Inside a robot's forearm joint, four 4 mm motor leads lie along a 33 mm tube that carries the torch cable. They pass through a hollow reducer whose input shaft spins around them at 3,420 rpm. Design a guard that keeps leads and shaft apart.

Datum is the floor of the forearm's recess; distances run back from it along the axis. The recess is 70 mm across, with a 50 mm opening in its floor. The reducer's output face comes 2 mm back. Its bore, 46 mm, turns with the forearm and runs to 19 mm. The spinning shaft follows, with a bore of 48 mm, from 19.5 to 61.5 mm.

The guard should turn with the forearm and stay put without screws, which nobody could reach. Only the leads' light rubbing loads it. Quantity: 400 a year.

The 33 mm tube with 4 mm leads beside it needs a passage of at least 41 mm, and the reducer offers 46 mm. A 42 mm bore with a wall of 2 mm uses that ring fully.

The outside is 45.96 mm, so it slides into the reducer's output bore, which centres it. In the 48 mm shaft that leaves 1 mm all round. The tube is 67 mm long and ends 5.5 mm past the shaft, so no lead can drop onto its end.

A flange 54 mm across and 2 mm thick fills the gap between reducer and recess floor. It overlaps the floor's 50 mm opening by 2 mm all round, so the joint traps it when it is screwed together.

Acetal is smooth against the leads and harmless if it ever brushes the shaft. It is turned from tube stock; corners are chamfered 0.5 mm.

CAD program (build123d, mm):

```python
"""Roll tube. z runs along the axis toward the forearm; the recess floor, the brief's datum, is at z = 255."""

from typing import NamedTuple
from build123d import *

PLAY = 0.04


def machine(*features):
    """Cuts features from the part that is being built."""
    if features:
        add([feature.tool().moved(feature.face * Pos(*spot)) for feature in features for spot in feature.spots], mode=Mode.SUBTRACT)


def steps(start, *lands):
    """A stepped line from z = start: each land is (diameter, the z at which it ends)."""
    starts = [start, *(z for _, z in lands)]
    return [p for (d, z1), z0 in zip(lands, starts) for p in ((d, z0), (d, z1))]


class Turned(NamedTuple):
    """Outside and bore as (diameter, z) with z rising; square outer corners are chamfered by edge."""
    outside: list
    bore: list = []
    edge: float = 0.3

    def contour(self):
        bore = self.bore or [(0, self.outside[0][1]), (0, self.outside[-1][1])]
        corners, line = [Vector(d / 2, z) for d, z in self.outside + bore[::-1]], []
        for a, b, c in zip(corners[-1:] + corners[:-1], corners, corners[1:] + corners[:1]):
            u, v = (b - a).normalized(), (c - b).normalized()
            square = self.edge and b.X > 0 and u.cross(v).Z > 0.99 and min((b - a).length, (c - b).length) > 2 * self.edge
            line += [b - u * self.edge, b + v * self.edge] if square else [b]
        return [(round(2 * p.X, 3), round(p.Y, 3)) for p in line]


def turn(profile, mode=Mode.ADD):
    """Revolves a turned profile in the part that is being built."""
    with BuildSketch(Plane.XZ) as section:
        Polygon(*[(d / 2, z) for d, z in profile.contour()], align=None)
    revolve(section.sketch, Axis.Z, mode=mode)


def round_piece(profile, *features):
    """A revolved piece with its holes."""
    with BuildPart() as piece:
        turn(profile)
        machine(*features)
    return piece.part


ROLL_FACE = 250
PASSAGE = 42
ROLL_TUBE_X0 = 188
ROLL_TUBE = Turned(steps(ROLL_TUBE_X0, (46 - PLAY, ROLL_FACE + 3), (54, ROLL_FACE + 5)), steps(ROLL_TUBE_X0, (PASSAGE, ROLL_FACE + 5)), 0.5)

result = round_piece(ROLL_TUBE)
```
